In the base of a robot, a harness 31 mm thick runs up the turning axis through a greased reducer. We need the fixed wall that keeps grease and cables apart.

Heights count from the face where the reducer bolts to the base. Below it, the base has an 84 mm bore, 5 deep, with a 66 mm hole through its floor. The reducer's fixed face, bore 71, closes this recess from above and can hold a part down; no grease may pass there. Higher up, gears with a 64 mm bore turn round the part. A 60 x 80 x 8 lip seal in the turret touches the part at height 113 and turns ±170° at up to 195°/s. The turret is lowered over the part with the seal already in.

A bought snap-in cable bush goes into the foot; it needs a 48 mm hole in a wall 5 thick. Make 300 yearly.

The seal fixes the outside at 60 mm, which leaves 2 mm to the turning gears. I turn the part from C45, because its upper end can be induction-hardened and ground as the lip's track.

The wall is 4 mm, so the bore is 52 mm and the 31 mm harness has room. The tube ends at 121 mm. Its last 5.5 mm taper in by 2 mm on the radius, so that the seal slides on without folding its lip. The full diameter ends at 115.5 mm, just above the contact at 113.

The foot is an 84 mm flange that the reducer holds down, so it needs no screws. It is 4.8 mm high in the 5 mm recess and can't keep the reducer off its face. A step round its upper rim, 1.6 mm below the reducer's face, takes a 2 mm O-ring. Inside, the bore narrows to 48 mm over the lowest 5 mm, and the bush's barbs catch behind that edge.

The model, in build123d:

```python
"""J1 cable tube."""

import math
from build123d import *

SLIP = 0.03
SEAL_LEAD = {20: (1, 2.7), 34: (1.5, 4.1), 40: (1.6, 4.4), 60: (2, 5.5)}  # DIN 3760: the 20 degree lead-in of a shaft that enters a lip, radial and axial
RING_DEPTH = 0.8
TUBE_SEAL = (60, 80, 8)
J1_TUBE_RING = (78, 2)
J1_OUT_Z = 78  # the reducer's fixed face, from the robot's floor; the part's own zero lies here
TUBE_FLANGE, TUBE_BORE, TUBE_TOP = (84, 5), 52, 199  # the recess for the flange, the bore, and the top from the robot's floor
ROUND_HOLE = 48
AXES = {"x": Vector(1, 0, 0), "y": Vector(0, 1, 0), "z": Vector(0, 0, 1)}


def point(axis, level, u, v):
    """The point at level along an axis; u and v are the other two coordinates, in the order x, y, z."""
    return Vector({"x": (level, u, v), "y": (u, level, v), "z": (u, v, level)}[axis[-1]])


def outline(corners, place):
    """A closed wire through corners (u, v) or (u, v, radius); place puts a corner into space."""
    spots, runs = [place(*c[:2]) for c in corners], []
    for k, (here, corner) in enumerate(zip(spots, corners)):
        back, on = (spots[k - 1] - here).normalized(), (spots[(k + 1) % len(spots)] - here).normalized()
        r, half = corner[2] if len(corner) > 2 else 0, math.radians(back.get_angle(on)) / 2
        leg = r / math.tan(half)
        runs.append([here + back * leg, here + (back + on).normalized() * (r / math.sin(half) - r), here + on * leg] if r else [here])
    edges = []
    for run, after in zip(runs, runs[1:] + runs[:1]):
        if len(run) == 3:
            edges.append(Edge.make_three_point_arc(*run))
        if (after[0] - run[-1]).length > 1e-5:
            edges.append(Edge.make_line(run[-1], after[0]))
    return Wire(edges)


def spun(profile, axis="z", centre=(0, 0)):
    """The solid that a profile of (radius, level) or (radius, level, corner radius) gives about an axis."""
    sketch = Face(outline(profile, lambda r, level: point(axis, level, centre[0] + r, centre[1])))
    return Solid.revolve(sketch, 360, Axis(point(axis, 0, *centre), AXES[axis[-1]]))


def turn(profile, axis="z", centre=(0, 0), mode=Mode.ADD):
    add(spun(profile, axis, centre), mode=mode)


def lead_in(d, end):
    """The last two corners of a shaft that enters a seal's lip with this end."""
    radial, axial = SEAL_LEAD[round(d)]
    return [(d / 2, end - axial), (d / 2 - radial, end)]


TUBE_L = TUBE_TOP - J1_OUT_Z
TUBE_RIM, TUBE_REBATE, TUBE_PLAY = (TUBE_FLANGE[0] - SLIP) / 2, RING_DEPTH * J1_TUBE_RING[1], 0.2  # the reducer holds the flange down through its O-ring
TUBE_OUTSIDE = [(TUBE_RIM, -TUBE_FLANGE[1]), (TUBE_RIM, -TUBE_REBATE), (J1_TUBE_RING[0] / 2, -TUBE_REBATE), (J1_TUBE_RING[0] / 2, -TUBE_PLAY),
                (TUBE_SEAL[0] / 2, -TUBE_PLAY), *lead_in(TUBE_SEAL[0], TUBE_L)]
TUBE_INSIDE = [(TUBE_BORE / 2 + 1, TUBE_L), (TUBE_BORE / 2, TUBE_L - 1), (TUBE_BORE / 2, 0), (ROUND_HOLE / 2, 0), (ROUND_HOLE / 2, 1 - TUBE_FLANGE[1]), (ROUND_HOLE / 2 + 1, -TUBE_FLANGE[1])]

with BuildPart() as tube:
    turn(TUBE_OUTSIDE + TUBE_INSIDE)

result = tube.part
```
